We need a post to carry a drone's upper deck above its hub. Six stand on a 75 mm radius, each between two flat 3 mm plates whose facing surfaces are 30 mm apart.

Both plates have a 3.4 mm hole on the post's axis, for M3 x 8 screws that come from outside. The deck is full of openings; only 7 mm across is sure to be solid round each hole.

The deck carries a mast. A knock of 10 N at its top, 188 mm above the lower plate, puts about 8 N of push or pull on a post. Crews take the deck off for repairs, so the threads must stand repeated use. 600 a year.

Eight newtons is next to nothing, so the screws and the seat set the size. I turn the post from 6061 bar, 6 mm in diameter and 30 mm long. It stays within the 7 mm of solid deck and leaves 1.5 mm of metal round an M3 thread.

An M3 x 8 screw reaches 5 mm into the post after the 3 mm plate. I tap 8 mm deep at each end, so the screw never bottoms before it clamps, and drill the core 2 mm deeper for the tap. The two holes don't meet: about 8 mm stays solid in the middle.

Metal threads stand repeated removal better than plastic ones would. Both ends are alike, so the post can't go in the wrong way up. The rims have a 0.3 mm chamfer, which takes off the burr and lets the faces sit flat.

The model, in FreeCAD:

```python
"""Standoff."""

import FreeCAD as App
import Part
from FreeCAD import Vector

standoff_d = 6
standoff_l = 30
standoff_tap = 8
m3 = 3
m3_core = 2.5
lead_in = 0.3
FLIP = App.Placement(Vector(0, 0, 0), App.Rotation(Vector(1, 0, 0), 180))


def drilled(d, depth):
    """What a 118 degree drill takes out, from z = 0 down."""
    tip = Part.makeCone(0, d / 2, 0.3 * d, Vector(0, 0, -depth - 0.3 * d))
    return Part.makeCylinder(d / 2, depth, Vector(0, 0, -depth)).fuse(tip)


length = standoff_l

part = Part.makeCylinder(standoff_d / 2, length)
part = part.makeChamfer(lead_in, [e for e in part.Edges if isinstance(e.Curve, Part.Circle)])
for place in (App.Placement(Vector(0, 0, length), App.Rotation()), FLIP):
    part = part.cut(drilled(m3, standoff_tap).transformed(place.toMatrix()))
    part = part.cut(drilled(m3_core, standoff_tap + 2).transformed(place.toMatrix()))

result = part.removeSplitter()
Part.show(result)
```
